Two identical arms, one turned half round, hold a tilting sewer camera; 240 a year. Datum: x from the fork's roll axis, y forward negative, z up.

- Fork base: flat side at x = 27.5, y = -8 to -31.
- Tilt axis y = -88: 10 mm shaft to x = 30.4, with a 14.9 x 2.2 seal from 28.2; then bearing 8 x 16 x 4 from 31.2, behind a 0.8 washer.
- Camera: sides at x = 27, front at y = -128, outermost edges 55.6 from the tilt axis. It tilts 135 degrees each way, limited by a groove 3.6 wide on radius 17. Its magnet, 21 aft and 12 up of the axis, needs a 5 mm sensor.
- Worm drive: axis x = 38.3, z = -11; feet at x = 33.4, y = -69 and -100.5, 19.7 and 19.5 wide.
- Leads with a 4 mm plug enter at y = -19.
- A separate cover, x = 34 to 45, keeps drive and leads dry.

Stay within 60 of the roll axis and behind y = -147. One tip may take 180 N; water to 10 m.

I mill the arm from 6061 flat bar and anodise it. Behind y = -117 it is a plate 6.5 thick, from the base's side to the cover's face. Ahead of that it is 17.5 thick and tapers to 5.5 at the tip. This lies at y = -143, so it meets an obstacle 15 mm before the camera does, as long as that looks straight ahead. Tilted 45 degrees, the camera reaches y = -88 - 55.6 = -143.6, which is 0.6 ahead of the tips, and they no longer shield it: it must be levelled before the crawler drives forward.

Sideways, 180 N at the tip bend the plate where it leaves the base: 180 x 112 / (60 x 6.5^2 / 6) = 48 MPa, before pockets and rounded edges. That leaves ample reserve.

Bearing, washer and seal seats are bored from the cover's side, in line. A groove 1.15 deep squeezes the cover's 1.5 mm cord by 23%. Seats 0.6 deep place the worm drive, so its mesh needs no setting. The stop pin's hole and the sensor's pocket are blind and keep the water out.

Two dowels and two M4 screws join arm and base. The outer facet of the tip has three shallow flutes.

CAD program (CadQuery, mm):

```python
"""Fork arm."""

import math
import cadquery as cq

# the crawler looks along -y; y = 0 is the face of the ring light
SIDES = (-1, 1)
PITCH = {1.6: 0.35, 2: 0.4, 2.5: 0.45, 3: 0.5, 4: 0.7, 5: 0.8, 6: 1}  # ISO coarse threads
CLEAR = {1.6: 1.8, 2: 2.4, 2.5: 2.9, 3: 3.4, 4: 4.5, 5: 5.5, 6: 6.6}
RING_WIDE = 2.2
RING_DEEP = 1.15
TIGHT = 0.02  # the seat of a pressed outer ring is so much under size, N7; half of it for miniature bearings
DOWEL_D = 3
SMALL_M = 0.5
SMALL_WORM_D = 7
TILT_TEETH = 30
SMALL_MOTOR_Z = 15  # motor face from the worm's middle
FRAME_X, PILLOW_X, PILLOW_Z, PILLOW_T, SEAT_DEEP = (-6.5, 13.2), (-5.3, 14.2), -12.5, 4.3, 0.6  # frame and pillow stand in milled seats, which fix the mesh
FRAME_SCREWS, PILLOW_SCREWS = [(10.7, 17), (10.7, 21.7)], [(7.4, PILLOW_Z), (11.7, PILLOW_Z)]  # across and along the worm
TILT_Y = -88
FORK_REAR = -8
ARM_IN, ARM_SPLIT, ARM_OUT, ARM_HIGH, ARM_FLAT = 27.5, 34, 45, 30, 19
TIP_Y, TIP_HIGH, TIP_X, TIP_BACK, FACET_Y, ARM_COVER_Y = -143, 16, 33, -131, -123, -117
FLUTE_R, FLUTE_DEEP, FLUTE_PITCH, FLUTE_LONG = 5, 1.6, 12.5, 17
ARM_SCREWS, ARM_DOWELS, WIRE_Y = [(-19, s * 17) for s in SIDES], [(-27, s * 22) for s in SIDES], -19
ARM_ROOM, ARM_SEAL_OUT = [(-35, 11.5, 6), (-105.3, 14.3, 3.2)], 2  # upper corners of the room under a cover (y, z, radius); its O-ring lies so far outside
ARM_COVER_SCREWS = [(y, s * 23) for y in (-112, -82, -13) for s in SIDES]
TILT_WORM_Z = -(SMALL_M * TILT_TEETH + SMALL_WORM_D) / 2
GLAND_X, GLAND_D, GLAND_WIDE, TILT_TRACK_D = 28.2, 14.9, 2.2, 10  # split groove of a PTFE rotary seal, after ISO 7425-2; a washer shuts it off from the bearing
STOP_R = 17
STOP_IN = 3.7
TILT_ZERO = (21, 12)
HALL_D = 5
HALL_WALL = 1.2


def side(x):
    """Sketch plane with y to the right and z up; it extrudes along +x."""
    return cq.Workplane("YZ", origin=(x, 0, 0))


def tapped(m, grip):
    """A blind thread for a screw that enters by grip, with its core hole and drill point."""
    p = PITCH[m]
    thread, core = round(grip + 1.55 * p, 1), round(grip + 3.3 * p, 1)
    r = (m - p) / 2
    profile = [(0, 0), (m / 2, 0), (m / 2, -thread), (r, -thread), (r, -core), (0, -core - 0.182 * (m - p))]
    tool = cq.Workplane("XZ").polyline(profile).close().revolve(360, (0, 0), (0, 1)).val()
    return lambda place: tool.moved(place)


def blob(*circles):
    """The taut outline round circles (x, y, r), given counterclockwise."""
    touch = []
    for (ax, ay, ar), (bx, by, br) in zip(circles, circles[1:] + circles[:1]):
        a = math.atan2(by - ay, bx - ax) - math.acos((ar - br) / math.hypot(bx - ax, by - ay))
        touch.append((a, (ax + ar * math.cos(a), ay + ar * math.sin(a)), (bx + br * math.cos(a), by + br * math.sin(a))))
    outline = side(ARM_SPLIT).moveTo(*touch[-1][2])
    for (x, y, r), (a0, _, _), (a1, end, onward) in zip(circles, touch[-1:] + touch[:-1], touch):
        mid = a0 + (a1 - a0) % (2 * math.pi) / 2
        outline = outline.threePointArc((x + r * math.cos(mid), y + r * math.sin(mid)), end).lineTo(*onward)
    return outline.close()


def pocket(y, z, long, high, deep, r):
    """A shallow rounded pocket in the split face, about (y, z)."""
    return (
        cq.Workplane("YZ", origin=(ARM_SPLIT, y, z))
        .rect(long, high)
        .extrude(-deep)
        .edges("|X")
        .fillet(r)
    )


FACET_RUN = cq.Vector(ARM_OUT - TIP_X, FACET_Y - TIP_Y, 0).normalized()
FACET_OUT = FACET_RUN.cross(cq.Vector(0, 0, 1))
ARM_SECTION = [(ARM_IN, -ARM_HIGH), (ARM_SPLIT, -ARM_HIGH), (ARM_OUT, -ARM_FLAT), (ARM_OUT, ARM_FLAT), (ARM_SPLIT, ARM_HIGH), (ARM_IN, ARM_HIGH)]
ARM_PROFILE = [(FORK_REAR, ARM_HIGH), (TIP_BACK, ARM_HIGH), (TIP_Y, TIP_HIGH), (TIP_Y, -TIP_HIGH), (TIP_BACK, -ARM_HIGH), (FORK_REAR, -ARM_HIGH)]
ARM_ROUND, CREST_ROUND = 2, 4


def arm_room(grow=0):
    """The room under an arm's cover, in y and z; it narrows between the arm's two screws."""
    corners = [(WIRE_Y, 0, 4.5), *ARM_ROOM, *[(y, -z, r) for y, z, r in reversed(ARM_ROOM)]]
    return blob(*[(y, z, r + grow) for y, z, r in corners])


def make_fork_arm():
    tip = cq.Vector(TIP_X, TIP_Y, 0)
    section = (
        cq.Workplane("XZ")
        .polyline(ARM_SECTION)
        .close()
        .extrude(-2 * TIP_Y)
        .edges("<X and |Y")
        .fillet(CREST_ROUND)
    )
    arm = (
        side(ARM_IN)
        .polyline(ARM_PROFILE)
        .close()
        .extrude(ARM_OUT - ARM_IN)
        .faces("<X")
        .edges("not >Y")
        .fillet(ARM_ROUND)
        .intersect(section)
    )
    arm = arm.cut(cq.Workplane(cq.Plane(tip, FACET_RUN, FACET_OUT)).rect(100, 100).extrude(20))

    for k in (-1, 0, 1):  # flutes
        end = tip + FACET_OUT * (FLUTE_R - FLUTE_DEEP) + FACET_RUN * FLUTE_LONG + cq.Vector(0, 0, k * FLUTE_PITCH)
        flute = (
            cq.Workplane(cq.Plane(end, FACET_OUT, (0, 0, 1)))
            .moveTo(0, -2 * FLUTE_LONG)
            .lineTo(FLUTE_R, -2 * FLUTE_LONG)
            .lineTo(FLUTE_R, 0)
            .threePointArc((FLUTE_R * math.sqrt(0.5), FLUTE_R * math.sqrt(0.5)), (0, FLUTE_R))
            .close()
            .revolve(360, (0, 0), (0, 1))
        )
        arm = arm.cut(flute)

    # the cover lies here
    arm = arm.cut(
        cq.Workplane("XY")
        .box(20, -TIP_Y, 3 * ARM_HIGH, centered=(False, False, True))
        .translate((ARM_SPLIT, ARM_COVER_Y, 0))
    )
    # room for the tilt motor
    arm = arm.cut(pocket(TILT_Y + SMALL_MOTOR_Z + 16, TILT_WORM_Z, 38, 13, 1, 3.2))

    groove = (
        arm_room(ARM_SEAL_OUT + RING_WIDE / 2)
        .extrude(-RING_DEEP)
        .cut(arm_room(ARM_SEAL_OUT - RING_WIDE / 2).extrude(-RING_DEEP))
    )
    arm = arm.cut(groove)

    # 688 bearing and seal washer, then the rotary seal
    seat_r, gland_r, track_r = (16 - TIGHT / 2) / 2, GLAND_D / 2, (TILT_TRACK_D + 0.2) / 2
    washer_x = GLAND_X + GLAND_WIDE
    bore = (
        cq.Workplane("XY", origin=(0, TILT_Y, 0))
        .polyline([
            (ARM_IN - 1, 0),
            (ARM_IN - 1, track_r),
            (GLAND_X, track_r),
            (GLAND_X, gland_r),
            (washer_x - 0.25, gland_r),
            (washer_x, gland_r + 0.25),
            (washer_x, seat_r),
            (ARM_SPLIT - 0.3, seat_r),
            (ARM_SPLIT, seat_r + 0.3),
            (ARM_SPLIT, 0),
        ])
        .close()
        .revolve(360, (0, 0), (1, 0))
    )
    arm = arm.cut(bore)

    split, inner = side(ARM_SPLIT), side(ARM_IN)
    arm = arm.copyWorkplane(split).pushPoints([(WIRE_Y, 0)]).hole(8)
    arm = arm.copyWorkplane(split).pushPoints(ARM_SCREWS).cskHole(CLEAR[4], 2 * 1.12 * 4, 90)
    arm = arm.copyWorkplane(split).pushPoints(ARM_COVER_SCREWS).cutEach(tapped(2.5, 3.8), True)

    # blind reamed holes, with room under the reamer
    dowels = [(TILT_Y - STOP_R, 0), *ARM_DOWELS]
    arm = arm.copyWorkplane(inner).pushPoints(dowels).circle(DOWEL_D / 2).cutBlind(STOP_IN)
    arm = arm.copyWorkplane(inner).pushPoints(dowels).circle((DOWEL_D - 0.2) / 2).cutBlind(STOP_IN + 0.7)

    arm = (
        arm.copyWorkplane(split)
        .pushPoints([(TILT_Y + TILT_ZERO[0], TILT_ZERO[1])])
        .hole(HALL_D, ARM_SPLIT - ARM_IN - HALL_WALL)
    )

    # seats of the worm's frame and pillow, 0.04 wider than these
    arm = arm.cut(
        pocket(TILT_Y + SMALL_MOTOR_Z + 4, TILT_WORM_Z + sum(FRAME_X) / 2, 14.6, FRAME_X[1] - FRAME_X[0] + 0.04, SEAT_DEEP, 1.6)
    )
    arm = arm.cut(
        pocket(TILT_Y + PILLOW_Z, TILT_WORM_Z + sum(PILLOW_X) / 2, PILLOW_T + 0.04, PILLOW_X[1] - PILLOW_X[0] + 0.04, SEAT_DEEP, 1.6)
    )
    worm_screws = [(TILT_Y + b, TILT_WORM_Z + a) for a, b in FRAME_SCREWS + PILLOW_SCREWS]
    return arm.copyWorkplane(side(ARM_SPLIT - SEAT_DEEP)).pushPoints(worm_screws).cutEach(tapped(2, 3), True)


result = make_fork_arm()
```
